- Job: turn 80 L/s from the tilt axis of a fire monitor into the nozzle, and carry the nozzle.
- Datum: the point where tilt axis and jet axis cross at a right angle. They must cross, or the jet loads the tilt drive.
- On the tilt axis: a swivel sleeve, mouth 58 mm from the datum, with an M94 x 1.5 socket, a 90 mm pilot bore and 24.5 depth. Two M5 set screws, 5 mm in, stand 79 and 119 degrees from the jet, over its upper side.
- On the jet axis: any nozzle with a 3 inch fire hose swivel nut (92 mm, 6 threads an inch), sealing on a flat washer 112 mm from the datum. The nut reaches back to 86 mm.
- Loads: 3,200 N of jet reaction, 1.2 MPa, 10 kg of nozzle.
- Dropped and dragged at times; 200 a year.

Two threads at a right angle with a smooth passage between them: a sand casting in A356, cored, with both ends turned afterwards.

The bend's radius is 58 mm, all the room that the sleeve's mouth allows. The bore is 76 throughout and the outside 94, a wall of 9, because either end is cut deep. Under the O-ring groove 4.9 mm remains, and 6 under the set screws' slots. Water runs at 17.6 m/s here, the price of that wall.

The jet's reaction passes through the datum, so it turns nothing about the tilt axis. It does bend the spigot: 3,200 x 0.06 = 192 N·m on a neck of 91.8 over 76 is about 5 MPa.

The O-ring lies on the pilot, past the thread. The slots fix the elbow's angle in the sleeve, and so the true elevation at the end stops. The hose thread ends in a flat face for the nozzle's washer.

The part in CadQuery (millimetres):

```python
"""Outlet elbow. The origin is the datum: +Z runs along the jet, +Y along the tilt axis into the sleeve, and +X is the jet's upper side."""

import math
import cadquery as cq

PAN, PAN_TRAVEL = -16, 90
TILT, TILT_LOW, TILT_HIGH = 45, 30, 70
PAN_CLOCK = -5
TILT_WORM_RISE = 19  # degrees by which the tilt drive's worm slopes up from level
LEAD_IN = 0.5
PLAY = 0.1  # on the diameter of pilots and spigots
SMALL_DEPTH = 2.1
SMALL_W = 3.6
PLUS_Y = (0, 1, 0)
TAIL_THREAD = 94
JOINT_PITCH = 1.5
JOINT_L = 24
JOINT_THREAD_L = 11
JOINT_STEP = 4
JOINT_SEAL_Z = 20.2
JOINT_SCREW = 5
JOINT_SCREW_Z = 5
JOINT_SLOT_DEPTH = 3
TAIL_SCREWS = (160, 200)
TAIL_BORE = 76
OUTLET_D, OUTLET_BEND = 94, 58
NH_D = 92
NH_L = 26
STOP_ANGLE = 90
STOP_CLEAR = 21
PAN_KEYS = (0, PAN_TRAVEL + 2 * STOP_CLEAR)
TILT_KEYS = (PAN_KEYS[1], PAN_KEYS[1] + TILT_HIGH - TILT_LOW + 2 * STOP_CLEAR)
SLEEVE_TURNS = [STOP_ANGLE - STOP_CLEAR - PAN_TRAVEL / 2 - PAN, STOP_ANGLE - TILT_KEYS[0] - STOP_CLEAR - (TILT_HIGH - TILT)]
SLEEVE_SCREWS = [angle - PAN - PAN_CLOCK - SLEEVE_TURNS[0] for angle in TAIL_SCREWS]
NOZZLE_Z = 86


def joint_spigot(d):
    """The spigot's half section (radius, z), with its thread relief and O-ring groove."""
    shoulder = JOINT_THREAD_L + 0.5
    r = (d - JOINT_STEP - PLAY) / 2
    relief = d / 2 - 1.1
    groove = (d - JOINT_STEP) / 2 - SMALL_DEPTH
    return [
        (0, 0),
        (relief, 0),
        (relief, 2.5),
        (d / 2, 2.5),
        (d / 2, shoulder - 1),
        (d / 2 - 1, shoulder),
        (r, shoulder),
        (r, JOINT_SEAL_Z - SMALL_W / 2),
        (groove, JOINT_SEAL_Z - SMALL_W / 2),
        (groove, JOINT_SEAL_Z + SMALL_W / 2),
        (r, JOINT_SEAL_Z + SMALL_W / 2),
        (r, JOINT_L - LEAD_IN),
        (r - LEAD_IN, JOINT_L),
        (0, JOINT_L),
    ]


def joint_slot(d, at, way, out):
    width = JOINT_SCREW + 0.05
    floor = cq.Vector(*at) + cq.Vector(*out) * (d / 2 - JOINT_SLOT_DEPTH)
    return (
        cq.Workplane(cq.Plane(origin=floor, xDir=way, normal=out))
        .center(JOINT_SCREW_Z + JOINT_PITCH / 2, 0)
        .slot2D(width + JOINT_PITCH + 0.4, width)
        .extrude(2 * JOINT_SLOT_DEPTH)
    )


OUTLET_SLOTS = [angle + SLEEVE_TURNS[1] - TILT_WORM_RISE + 90 - TILT for angle in SLEEVE_SCREWS]  # from the jet, about the tilt axis
OUTLET_END = NOZZLE_Z + NH_L
SPIGOT_AT = (0, OUTLET_BEND, 0)

bend = (
    cq.Workplane("XY", origin=(0, 0, OUTLET_BEND))
    .circle(OUTLET_D / 2)
    .revolve(90, (0, OUTLET_BEND), (1, OUTLET_BEND))
)

spigot = (
    cq.Workplane("XY", origin=SPIGOT_AT)
    .polyline(joint_spigot(TAIL_THREAD))
    .close()
    .revolve(360, (0, 0), (0, 1))
)

jet = (
    cq.Workplane("XZ")
    .polyline([
        (0, OUTLET_BEND),
        (OUTLET_D / 2, OUTLET_BEND),
        (OUTLET_D / 2, NOZZLE_Z - 1),
        (NH_D / 2, NOZZLE_Z - 1),
        (NH_D / 2, OUTLET_END - 2.5),
        (NH_D / 2 - 2.5, OUTLET_END),
        (0, OUTLET_END),
    ])
    .close()
    .revolve(360, (0, 0), (0, 1))
)

# Two runs at a right angle, and the bend between them
bore_start = OUTLET_BEND + JOINT_L + 1
centreline = (
    cq.Workplane("YZ")
    .moveTo(bore_start, 0)
    .lineTo(OUTLET_BEND, 0)
    .tangentArcPoint((0, OUTLET_BEND), relative=False)
    .lineTo(0, OUTLET_END + 1)
)
bore = cq.Workplane("XZ", origin=(0, bore_start, 0)).circle(TAIL_BORE / 2).sweep(centreline)

elbow = bend.union(spigot).union(jet).cut(bore)
for angle in OUTLET_SLOTS:
    out = (math.sin(math.radians(angle)), 0, math.cos(math.radians(angle)))
    elbow = elbow.cut(joint_slot(TAIL_THREAD, SPIGOT_AT, PLUS_Y, out))

result = elbow
```
